Seal the removable rear deck of a patrol robot against rain; fitters lift the deck to change an air filter. In the deck's plane, measured from its tail edge, the opening is 388 mm wide at the tail and 330 mm wide at 412 mm forward. A mast's foot cuts into the front: its rear edge is 172 mm wide at 269 mm, and its sides spread to the full width at 412. The ledges under the deck are 24 mm wide along the sides, 12 at the tail and 21 behind the mast's foot; along the foot's sides they narrow from 21 to 12.5 where they meet the side ledges. Metal shims, 8 mm across, hold the deck, a flat 3 mm aluminium sheet, 1 mm above them at six M3 screws, 15 mm in from each side edge and 38, 186 and 334 mm along it from the tail corner. A hundred are needed yearly.

Water finds any joint in a seal, so this is one closed ring, cut whole from a sheet of soft closed-cell sponge. The sheet has its own adhesive, so the ring stays on the deck when that is lifted.

At the screws the shims fix the gap at 1 mm. A 1.5 mm sheet is then squeezed by a third there, whatever the fitter's torque.

Six screws aren't enough, because the deck bows between them. None holds it along the tail or behind the mast's foot. Soft sponge squeezed by a third pushes back with about 0.02 N/mm², or 0.2 N on each mm of a 10 mm strip, the widest that suits a 12 mm ledge at the tail. Over the 353 mm between the last two screws that would lift the deck by 5 × 0.2 × 353⁴ / (384 × 70,000 × 600) = 0.96 mm, even if all 266 mm of sheet behind the foot bent as one beam (600 mm⁴). The squeeze is only 0.5 mm, so the foam would ease until at most 0.5 / (1 + 0.96 / 0.5) = 0.17 mm of it is left at the tail's middle, 11% of the sheet's thickness. Less is likely, for nearer the screws the foam stays tighter and pushes harder than this sum allows.

So the ring is drawn for four more M3 screws with shims: two along the tail, 15 mm in from its edge and 59 mm each side of the centre line, and two 12 mm behind the mast's foot, 60 mm each side. To surround its screws the ring is 22 mm wide at the tail, and pushes there with 0.44 N/mm. The gaps between screws along the tail are at most 120 mm. Beside a free edge, sheet about 0.4 of the span wide bends with it, here 48 mm (108 mm⁴). The deck then lifts by 5 × 0.44 × 120⁴ / (384 × 70,000 × 108) = 0.16 mm, which leaves 0.34 mm of squeeze, 23% of the sheet's thickness. Behind the mast's foot the gap is also 120 mm, and the narrower ring pushes less. The 148 mm gaps along the sides do as well, because the deck runs on over the middle screw and 44 mm of sheet (100 mm⁴) bends: 0.44 × 148⁴ / (185 × 70,000 × 100) = 0.16 mm.

The shell's designer is asked to widen the tail's ledge from 12 to 24 mm, to end the side ledges 27 mm from the tail instead of 15, so that they don't run into it, and to put an M3 nut under each new screw. The deck's designer is asked for four more countersunk holes and shims. The air filter still slides out forward from under the wider ledge, but the fitters undo ten screws instead of six.

The ring follows the ledges: 22 mm wide along the sides and the tail and 16 behind the mast's foot, narrowing to 8.5 along the foot's sides. It stays 2 mm inside the deck's side and tail edges, so that squeezed foam doesn't show, and 4 mm off the mast's foot. The ten 8 mm holes surround the shims, which therefore bear on metal and not on foam. A laser cuts it without a die, and follows the notch as easily as a straight edge.

CAD program (FreeCAD, mm):

```python
"""Rear gasket, drawn unsqueezed where it lies on the robot: x = 0 is the centre line, +x the robot's left, +y aft, and z up from the floor.
The tail edge is at y = 475, and the deck's plane falls 11 degrees toward it."""

import FreeCAD as App
import Part
from FreeCAD import Vector

X, Y, Z = Vector(1, 0, 0), Vector(0, 1, 0), Vector(0, 0, 1)


def through(a, b, c):
    """The plane through three corners, as a point and a normal."""
    return a, (b - a).cross(c - a).normalize()


def on(plane, x=None, y=None, z=None):
    """The point of a plane that has the two coordinates given."""
    origin, normal = plane
    free = X if x is None else Y if y is None else Z
    p = Vector(x or 0, y or 0, z or 0)
    return p + free * ((origin - p).dot(normal) / free.dot(normal))


def toward(a, b, distance):
    return a + (b - a).normalize() * distance


def at_y(a, b, y):
    return a + (b - a) * ((y - a.y) / (b.y - a.y))


def flip(p):
    """The same point on the robot's right."""
    return Vector(-p.x, p.y, p.z)


def across(*corners):
    """A facet that spans the centre line, from its corners on the left."""
    return [*corners, *(flip(p) for p in corners[::-1])]


def square_to(a, b, way):
    """The part of a direction that is square to the edge a-b."""
    edge = (b - a).normalize()
    return (way - edge * way.dot(edge)).normalize()


def tab(a, b, way, depth, inset=(0, 0)):
    """A flange on the edge a-b; its root is inset from the ends."""
    reach, a, b = square_to(a, b, way) * depth, toward(a, b, inset[0]), toward(b, a, inset[1])
    return [a, b, b + reach, a + reach]


def seat(facet, along, down):
    """A screw's place on a facet: along its first edge and down from it."""
    a, b = facet[:2]
    return toward(a, b, along) + square_to(a, b, facet[2] - b) * down


def both(places):
    return [*places, *map(flip, places)]


GASKET_T, DECK_GAP, SHIM_D = 1.5, 1, 8  # shims stop the decks where their foam is squeezed by a third
RIDGE, SHOULDER = Vector(165, 70, 728), Vector(266, 37, 699)
HAUNCH = Vector(241, 426, 642)
TAIL_Y = 475
REAR_SLOPE = through(HAUNCH, SHOULDER, RIDGE)
TAIL_TOP = on(REAR_SLOPE, x=194, y=TAIL_Y)
MAST_PEAK = Vector(92, 16, 993)
MAST_NAPE = Vector(38, 113, 973)
REAR_DECK = through(RIDGE, TAIL_TOP, flip(TAIL_TOP))
MAST_BACK = through(RIDGE, MAST_PEAK, MAST_NAPE)
MAST_HEEL = on(MAST_BACK, y=211, z=on(REAR_DECK, x=0, y=211).z)
DECK_CLEAR = 3

SILL_W = 24  # along the sides and the tail
SILL = tab(RIDGE, TAIL_TOP, -X, SILL_W, (60, 27))  # the side ledges end clear of the tail's
REAR_DECK_SCREWS = [*(seat(SILL, along, 15) for along in (20, 168, 316)),
                    seat([TAIL_TOP, flip(TAIL_TOP), RIDGE], TAIL_TOP.x - 59, 15),  # along the tail
                    seat([MAST_HEEL, flip(MAST_HEEL), TAIL_TOP], MAST_HEEL.x - 60, 12)]  # behind the mast's foot


def off_collar(gap):
    """Two points of the line that runs this far outside the left side of the mast's foot: at its front end, and at its rear corner."""
    side, aft = square_to(RIDGE, MAST_HEEL, TAIL_TOP - RIDGE), square_to(MAST_HEEL, flip(MAST_HEEL), TAIL_TOP - RIDGE)
    return RIDGE + side * gap, MAST_HEEL + (side + aft) * (gap / (1 + side.dot(aft)))


def up(plane):
    normal = plane[1]
    return normal * (1 if normal.z > 0 else -1)


HORN = toward(RIDGE, TAIL_TOP, 10)


def deck_gasket(deck, outer, inner, screws):
    """A closed ring of foam between a deck and its sills, from the corners of its left half"""
    n = up(deck)
    slabs = []
    for rim in (outer, inner):
        corners = [c + n * DECK_GAP for c in across(*rim)]
        face = Part.Face(Part.makePolygon(corners + corners[:1]))
        slabs.append(face.extrude(n * -GASKET_T))
    ring = slabs[0].cut(slabs[1])
    for p in both(screws):
        ring = ring.cut(Part.makeCylinder(SHIM_D / 2, 12, p - n * 6, n))
    return ring


(side, heel), horn = off_collar(DECK_CLEAR + 1), toward(HORN, TAIL_TOP, 4)
outer = [heel, at_y(side, heel, horn.y), horn - X * 2, toward(TAIL_TOP, RIDGE, 2) - X * 2]

result = deck_gasket(REAR_DECK, outer, [off_collar(20)[1], SILL[3], toward(TAIL_TOP, RIDGE, SILL_W) - X * SILL_W], REAR_DECK_SCREWS)
Part.show(result)
```
